Six optics stand on the flat base of our spectrophotometer: four mirrors, a flash lamp and a beam splitter. I want one bracket that serves them all, so 12,000 a year.

Datum: the base's top and the bracket's vertical mounting face. The light's axis is 51 mm up.
- **Base:** two M4 threads, 24 mm apart, 27 mm in front of the face at mid-setting. Mirrors need 3 mm of focus each way along their view. Screws are driven from above.
- **Mirrors:** up to 40 mm across, their faces 18 mm in front. Each sits on a plate held by three M3 screws from behind, at three corners of an 18 mm square about the axis. Springs 5.5 mm across surround the screws and press on the face.
- **Lamp:** 110 g, fixed behind by two M3 screws at opposite corners of that square. Its nose is 18.8 mm across and points forward.
- **Splitter:** 25 x 25 x 1 mm, bonded to the face. A beam 8 mm wide crosses it at 45 degrees and meets the bracket's axis 2.5 mm behind the face.

The cover's roof is 89.5 mm up. Stray light must be kept down.

One bracket for six places needs a single hole pattern that suits a mirror, a lamp and a splitter. An angle gives an upright face and a foot, and its section never changes. It is therefore sawn from extruded aluminium in 40 mm lengths, then slotted, drilled and anodised black.

The 20 mm aperture passes the lamp's 18.8 mm nose. At 45 degrees through the 5 mm upright it still leaves 20 x 0.707 - 5 x 0.707 = 10.6 mm for the 8 mm beam. A larger one would cut into the springs' seats, whose edges already reach it. For its bond the splitter keeps a border of at least 2.5 mm beside the aperture, and 12.5 - 9 - 1.7 = 1.8 mm beside the screw holes under its corners.

Three 3.4 mm holes take the mirror screws, and the lamp uses two of them.

The foot reaches 35 mm forward, under the optic. Its two slots allow 6 mm of focus and lie ahead of the mirror's face, where a driver comes straight down. The upright is 70 mm high.

The model, in build123d:

```python
"""Optic bracket."""

from build123d import *

THICK = 2
CHASSIS_Z = 19
FLOOR = CHASSIS_Z + THICK
CLEAR_M3 = 3.4
CLEAR_M4 = 4.5
BEAM_Z = 108
LEG = 30
BASE_T = 6
DECK = FLOOR + LEG + BASE_T
BEAM = BEAM_Z - DECK
BRACKET_W, BRACKET_H, BRACKET_FOOT, BRACKET_T, APERTURE = 40, 70, 40, 5, 20
FOOT_HOLES, FOCUS_TRAVEL = [(-12, -27), (12, -27)], 6  # slots along the optic's view
TILT_HOLES = [(-9, 9), (-9, -9), (9, -9)]
DOWN = (Align.CENTER, Align.CENTER, Align.MAX)
ON_BEAM = Pos(0, 0, BEAM) * Rot(90, 0, 0)  # on an upright's face, z along the optic's view


def holes(points, d, plane=Plane.XY, depth=None):
    """Round holes about a plane: depth into it, or 12 to each side."""
    with Locations(plane), Locations(*points):
        Cylinder(d / 2, depth or 24, align=DOWN if depth else Align.CENTER, mode=Mode.SUBTRACT)


def angle_section(high, foot, t):
    with BuildSketch() as section:
        Polygon((t, 0), (t, high), (0, high), (0, t), (t - foot, t), (t - foot, 0), align=None)
    return section.face()


def angle_bar(width, *sizes):
    """Sawn angle: the upright's face is y = 0 and the foot points to -y."""
    with BuildPart() as bar:
        extrude(Plane.YZ * angle_section(*sizes), width / 2, both=True)
    return bar.part


face = Plane(ON_BEAM)
with BuildPart() as bracket:
    add(angle_bar(BRACKET_W, BRACKET_H, BRACKET_FOOT, BRACKET_T))
    with BuildSketch():
        with Locations(*FOOT_HOLES):
            SlotCenterToCenter(FOCUS_TRAVEL, CLEAR_M4, rotation=90)
    extrude(amount=BRACKET_T, mode=Mode.SUBTRACT)
    holes([(0, 0)], APERTURE, face)
    holes(TILT_HOLES, CLEAR_M3, face)

result = bracket.part
```
